- Seals the place where a vertical lead screw passes through a fruit peeler's deck, and anchors the flange bearing that hangs below.
- Datum: z up from the deck's top, on the screw's axis; y across the machine.
- Screw: 17 mm journal, 187 rpm; its thread begins at z = 35.
- A rubber V-ring on the journal, 4.5 high, runs with a lip 25.5 across on this part's top and slowly wears it. The part must be replaceable.
- Two M10 bolts come up through bearing and deck at y = ±45 and reach z = 12. The deck has a 21 mm hole for the screw.
- A column wall stands at y = −63.
- Juice and wash water collect here and drain through an opening whose top is at z = 11.
- 200 a year.

Since the top wears, the pad is clamped by the bearing's own bolts and not welded. It is 304 bar, 40 x 116 x 25 mm, sawn, milled and polished for the V-ring's lip.

Height does two jobs. At 25 mm the top stands 14 mm above the drain opening, out of standing water, and the V-ring still fits under the screw's thread. It also allows blind M10 holes, 17 mm deep, with about 8 mm of metal above them, so no juice reaches the bolts from the top. The bolts engage by 12 mm, eight turns.

Underneath, one oval groove runs round the shaft's hole and both bolt holes, so a single O-ring seals all three. The groove is 1.5 mm deep for a 2 mm cord, a squeeze of 25 %, and the pad still sits metal to metal. Holes and groove are milled in one set-up. The 19 mm bore clears the journal by 1 mm.

The part in OpenSCAD (millimetres):

```openscad
// Bearing pad.

$fn = 96;
eps = 0.01;

flange_pitch = 90;
pad_w = 40;
pad_l = 116;
pad_t = 25;
pad_bore = 19;
pad_thread = 14.5;
pad_track = [109, 31];
pad_groove_w = 3;
pad_groove_h = 1.5;
flange_ys = [-flange_pitch / 2, flange_pitch / 2];

// Slot along y, size = [overall length, width]
module slot(size) {
    hull()
        for (s = [-1, 1])
            translate([0, s * (size[0] - size[1]) / 2])
                circle(d = size[1]);
}

module flange_hole() {
    translate([0, 0, -eps]) {
        cylinder(d = 8.5, h = pad_thread + 2.5 + eps);
        cylinder(d = 10, h = pad_thread + eps);
    }
}

module groove() {
    translate([0, 0, -eps])
        linear_extrude(pad_groove_h + eps)
            difference() {
                slot([for (size = pad_track) size + pad_groove_w]);
                slot([for (size = pad_track) size - pad_groove_w]);
            }
}

difference() {
    translate([-pad_w / 2, -pad_l / 2, 0])
        cube([pad_w, pad_l, pad_t]);

    translate([0, 0, -eps])
        cylinder(d = pad_bore, h = pad_t + 2 * eps);

    for (y = flange_ys)
        translate([0, y, 0])
            flange_hole();

    groove();
}
```
